A lifting screw turns in two 7202 B angular contact bearings, mounted back to back. The part wanted keeps their inner rings apart.

- Shaft: 15.01 mm, turning at 120 rpm with the part.
- The inner rings are 15 mm in the bore and 24.9 mm outside; the part may touch nothing but these rings and the shaft.
- A rib in the housing, nominally 20 mm wide with a 21 mm bore, keeps the outer rings apart. Its true width varies from housing to housing.
- An M6 screw at the shaft's end clamps the inner rings against the part with up to 9 kN.
- Once clamped, the bearings must have no play.
- Sealed from dirt, lightly greased.
- 480 a year.

Play in this pair depends on one difference: the spacing of the inner rings against that of the outer ones. If the bearings are ground for use in pairs and the sleeve is as wide as the rib, the end screw closes them without play. So the length, nominally 20 mm, is not held to a general tolerance. The sleeve is turned, bored and parted off, and the parted face is then ground to the measured width of its own housing's rib.

The outside is 20 mm, which clears the rib's bore by 0.5 mm all round and stays well inside the rings' 24.9 mm. The 15.2 mm bore slides over the shaft.

That leaves a 2.4 mm wall with 133 mm² of section. At 9 kN it carries 68 MPa, low for C45, so the clamp does not alter the ground length for good.

CAD program (FreeCAD, mm):

```python
"""Distance sleeve."""

import FreeCAD as App
import Part
from FreeCAD import Vector

JOURNAL = 15
BEARING_GAP = 20
SPACER_D = 20
SPACER_BORE = JOURNAL + 0.2


def spacer_ring(length):
    spacer = Part.makeCylinder(SPACER_D / 2, length)
    return spacer.cut(Part.makeCylinder(SPACER_BORE / 2, length))


def make_distance_sleeve():
    """Ground to the width of its housing's rib, so that the end screw closes the bearings without play."""
    return spacer_ring(BEARING_GAP)


result = make_distance_sleeve()
Part.show(result)
```
